Each wearer of a below-knee climbing prosthesis gets a rigid shell of their own. Datum: ankle axis; x rearward, z up.

- **Limb in its liner:** up to 240 mm round, ending at z 249; every limb differs.
- **Metal bowl, bonded in:** z 229 to 280, growing from 44 × 31.5 to 76 × 59 mm outside. It carries the leg's load, up to 139 N m.
- **Rubber guard, pushed on from below:** inside 35 × 29 mm at z 215, 74 × 56 at 250, 93 × 76 at 330. Its rim rises from z 328 at the shin to 366 at the calf.
- **Shank's head:** 20 mm wide, top at z 232, horn in front to z 254. It slides in from the front and mustn't bear on the shell.
- **Lock, 22 mm:** enters from below at x 6, with a flat on its outer side, 10 mm from its axis. Its 10 mm button points 58° inward from the rear at z 240, with its face 24 mm out.
- **Cord eye:** 4 mm thick, on a 6 mm cross pin at x 39, z 246. The pin is 37 mm long, with a 7.6 mm screw head on each end. The eye's 9.6 mm arm runs back and down to x 53, z 236.5.
- 100 a year.

No two insides are alike, which rules out a mould. The shell is printed in PA12 powder, with its inside taken from the wearer's scan. Above the bowl it may nowhere come inside the bowl's 76 × 59 mm outline, as the bowl goes in from above. A limb under about 215 mm round is filled out with socks over its liner. The outside never changes, so the same guard always fits.

The wall is 4 mm thick round the limb. Lower down the body closes to a thick base, with ways through it for shank and lock. The bowl gets a 0.25 mm glue line all round.

The print stands 0.3 mm clear of the shank's sides and 4 mm above its head. Neither print tolerance nor creep can then disturb the metal joint.

A 14 mm well lets a fingertip reach the button, while a flat rock that lies on the well's rigid rim stays almost 2 mm clear of it. The cross pin gets a 6.3 mm hole and the eye a 4.6 mm slot. The top edge ends 1 mm below the guard's rim, so the hard edge doesn't stand proud. But the guard covers only its outside: left square, the bare inner corner would dig into liner and limb. So that corner is rounded to 2 mm.

CAD program (build123d, mm):

```python
"""Socket."""

import math
from bisect import bisect
from itertools import accumulate
from build123d import *

HUB_R = 28.5
ON_FACE = (Align.CENTER, Align.CENTER, Align.MIN)
SHANK_W = 20
SHIN_TOP = 256
HEAD_TOP = 232
HORN_TOP_X = -26
HORN_ROOT_X = -20.5
HEAD_BACK = 29.5
ARCH_FROM, ARCH_SHOULDER = 238, (5, 252)
SOCKET_ROWS = [(205, 5.5, 13.5, 5), (208, 0, 18.5, 9), (215, -8, 26.5, 14.5), (230, -19.5, 38.5, 22),
               (250, -26.2, 47.7, 28), (275, -28.5, 55.5, 33), (300, -29.2, 60.5, 36.3), (330, -29.3, 64, 38), (378, -28.5, 66.5, 38)]
BORE_ROWS = [(229, -15.4, 29.5, 16), (240, -18.5, 29.7, 18), (247, -20.5, 31.6, 20.7), (253, -22, 37.3, 23.5), (259, -23.2, 44.3, 25.8), (266, -24, 48.5, 27.5),
             (275, -24.5, 51, 29), (300, -25.2, 56.5, 32.3), (330, -25.3, 60, 34), (378, -24.5, 62.5, 34)]  # the socket's inside: the metal bowl's seat, then the largest limb in its liner
RIM = [(-40, 327.3), (-24, 328.3), (-5, 332.8), (11, 339), (31, 349.7), (54, 361.3), (76, 368)]
RIM_DROP = 1
RIM_R = 2  # rounds the top edge's inner corner, which the guard leaves bare
PRINT_PLAY = 0.3
LOCK_X, LOCK_D, LOCK_H, LOCK_FLAT, LOCK_CORNER_R = 6, 22, 15, 10, 5.5  # under the limb's end
SOCKET_OVER_HEAD = 4
RELEASE_Z = 240
RELEASE_ANGLE = 58
FINGER_D = 14
FINGER_MOUTH = 32
EYE_AT = (53, 236.5)
EYE_T = 4
ANCHOR_AT, ANCHOR_PIN_D, ANCHOR_PIN_L, ANCHOR_ARM_W = (39, 246), 6, 37, 9.6
ANCHOR_RECESS_D = 9.5


def polar(radius, angle, centre=(0, 0)):
    return Vector(centre) + Vector(radius, 0).rotate(Axis.Z, angle)


def side_plane(height):
    """A plane across the axle, at that height from the middle towards the outer side."""
    return Plane.XZ.offset(height)


def corners(face):
    """The vertices at which an outline has a kink."""
    edges = face.outer_wire().order_edges()
    return [face.vertices().sort_by_distance(a @ 1)[0] for a, b in zip(edges, edges[1:] + edges[:1]) if (a % 1).dot(b % 0) < 0.99]


def row_at(rows, z):
    """The row at any height, on smooth curves that pass through the given rows and never overshoot them."""
    k = min(max(bisect([row[0] for row in rows], z) - 1, 0), len(rows) - 2)
    step = rows[k + 1][0] - rows[k][0]
    t = (z - rows[k][0]) / step

    def slope(i, column):
        rates = [(b[column] - a[column]) / (b[0] - a[0]) for a, b in zip(rows[max(i - 1, 0):], rows[max(i - 1, 0) + 1:i + 2])]
        return rates[0] if len(rates) == 1 else 2 * rates[0] * rates[1] / sum(rates) if rates[0] * rates[1] > 0 else 0

    return z, *((1 + 2 * t) * (1 - t) ** 2 * rows[k][c] + t * (1 - t) ** 2 * step * slope(k, c)
                + t * t * (3 - 2 * t) * rows[k + 1][c] + t * t * (t - 1) * step * slope(k + 1, c) for c in range(1, len(rows[0])))


def even_steps(curve, start, end, step, first=0.0):
    """The parameters at which a curve has gone equal distances."""
    fine = [start + (end - start) * k / 240 for k in range(241)]
    points = [curve(t) for t in fine]
    run = [0, *accumulate((b - a).length for a, b in zip(points, points[1:]))]
    found = []
    while first < run[-1]:
        k = bisect(run, first) - 1
        found.append(fine[k] + (fine[k + 1] - fine[k]) * (first - run[k]) / (run[k + 1] - run[k]))
        first += step
    return found


def cup_point(rows, z, turn):
    """A point on an oval cup; turn runs from 0 at the shin to 180 at the calf."""
    _, front, back, half = row_at(rows, z)
    return Vector(front + (back - front) * (1 - math.cos(math.radians(turn))) / 2, half * math.sin(math.radians(turn)), z)


def wall_loft(point, bottom, top, step):
    """A solid through level sections of a wall that is alike on both sides."""
    heights = even_steps(lambda z: point(z, 180), bottom, top, step)
    heights = [bottom + (z - bottom) * (top - bottom) / (heights[-1] - bottom) for z in heights]
    turns = list(range(0, 181, 10))
    sections = []
    for z in heights:
        rate = (point(z, 0.1) - point(z, 0)).Y * 10, (point(z, 180) - point(z, 179.9)).Y * 10
        half = Edge.make_spline([point(z, turn) for turn in turns], [(0, r, 0) for r in rate], parameters=turns, scale=False)
        sections.append(Wire([half, half.mirror(Plane.XZ)]))
    return Solid.make_loft(sections)


def cup(rows, step=8):
    return wall_loft(lambda z, turn: cup_point(rows, z, turn), rows[0][0], rows[-1][0], step)


def above(line, drop=0.0, height=400):
    """All that lies above a curve of the side view."""
    with BuildPart() as room:
        with BuildSketch(Plane.XZ):
            with BuildLine():
                edge = Spline([(x, z - drop) for x, z in line])
                Polyline(edge @ 1, (line[-1][0], height), (line[0][0], height), edge @ 0)
            make_face()
        extrude(amount=60, both=True)
    return room.part


def arch(play=0.0, foot=ARCH_FROM - 60):
    """The pointed arch in which the shank ends on the shin, seen from the front."""
    half, (y, z) = SHANK_W / 2 + play, ARCH_SHOULDER
    with BuildSketch() as outline:
        with BuildLine():
            flank = TangentArc((half, ARCH_FROM), (y + play, z + play), tangent=(0, 1))
            crown = TangentArc(flank @ 1, (-y - play, z + play), tangent=flank % 1)
            TangentArc(crown @ 1, (-half, ARCH_FROM), tangent=crown % 1)
            Polyline((-half, ARCH_FROM), (-half, foot), (half, foot), (half, ARCH_FROM))
        make_face()
    return outline.sketch


RELEASE = Plane((LOCK_X, 0, RELEASE_Z), z_dir=polar(1, RELEASE_ANGLE))  # on the inner side of the leg
ARM = Vector(EYE_AT) - Vector(ANCHOR_AT)
ARM_ANGLE = math.degrees(math.atan2(ARM.Y, ARM.X))


def anchor_holes():
    """For the anchor pin, with a recess on each side for the screw's head."""
    with BuildPart() as holes:
        with BuildSketch(Plane.XZ):
            with Locations(ANCHOR_AT):
                Circle(ANCHOR_PIN_D / 2 + PRINT_PLAY / 2)
        extrude(amount=ANCHOR_PIN_L, both=True)
        with BuildSketch(side_plane(ANCHOR_PIN_L / 2), side_plane(-ANCHOR_PIN_L)):
            with Locations(ANCHOR_AT):
                Circle(ANCHOR_RECESS_D / 2)
        extrude(amount=ANCHOR_PIN_L / 2)
    return holes.part


def release_hole(diameter):
    with BuildPart() as hole:
        with Locations(RELEASE):
            Cylinder(diameter / 2, 2 * FINGER_MOUTH, align=ON_FACE)
    return hole.part


def arm_slot(width, height, behind):
    """A slot along the anchor eye's arm, open to the outside."""
    with BuildPart() as slot:
        with BuildSketch(Plane.XZ):
            with Locations(Location(ANCHOR_AT, ARM_ANGLE) * Pos(-behind, 0)):
                RectangleRounded(2 * ARM.length, height, min(height / 2 - 0.1, ANCHOR_ARM_W / 2), align=(Align.MIN, Align.CENTER))
        extrude(amount=width / 2, both=True)
    return slot.part


def lock_plan(play=0.0):
    with BuildSketch() as plan:
        Circle(LOCK_D / 2 + play)
        with Locations((0, -LOCK_FLAT - play)):
            Rectangle(LOCK_D, LOCK_D, align=(Align.CENTER, Align.MAX), mode=Mode.SUBTRACT)
        fillet(corners(plan.face()), LOCK_CORNER_R + play)
    return plan.sketch


def head_room(play, back):
    """What the shank's head and horn take up, as far back as given; socket and guard slide on to them from behind."""
    with BuildPart() as room:
        with BuildSketch(Plane.YZ.offset(back + play)):
            add(arch(play))
        extrude(amount=-3 * HUB_R)
    return room.part


floor, horn = HEAD_TOP + SOCKET_OVER_HEAD, Vector(HORN_TOP_X - HORN_ROOT_X, SHIN_TOP - HEAD_TOP)
with BuildPart() as behind_horn:
    with BuildSketch(Plane.XZ):
        with Locations((PRINT_PLAY, 0)):
            Polygon((2 * HUB_R, floor), (2 * HUB_R, SHIN_TOP), (HORN_TOP_X, SHIN_TOP), (HORN_ROOT_X + horn.X * SOCKET_OVER_HEAD / horn.Y, floor), align=None)
    extrude(amount=SHANK_W, both=True)
with BuildPart() as socket:
    add(cup(SOCKET_ROWS))
    add(above(RIM, RIM_DROP), mode=Mode.SUBTRACT)
    bore = cup(BORE_ROWS, 3)
    add(bore, mode=Mode.SUBTRACT)

    # round inner corner of the top edge, for liner and limb
    top_edges = [e for f in socket.faces().filter_by(GeomType.EXTRUSION) for e in f.edges()]
    fillet([e for e in top_edges if bore.distance_to(Vertex(*e.center())) < RIM_R / 2], RIM_R)

    # room for the shank's head and horn, the lock's way in from below, and the button's well
    add(head_room(PRINT_PLAY, HEAD_BACK) - behind_horn.part, mode=Mode.SUBTRACT)
    with BuildSketch(Plane((LOCK_X, 0, HEAD_TOP))):
        add(lock_plan(PRINT_PLAY))
    extrude(amount=-2 * LOCK_H, mode=Mode.SUBTRACT)
    add(release_hole(FINGER_D), mode=Mode.SUBTRACT)

    # seat of the cord's anchor
    add(arm_slot(EYE_T + 2 * PRINT_PLAY, ANCHOR_ARM_W + 2 * PRINT_PLAY, ANCHOR_ARM_W / 2 + PRINT_PLAY), mode=Mode.SUBTRACT)
    add(anchor_holes(), mode=Mode.SUBTRACT)

result = socket.part
```
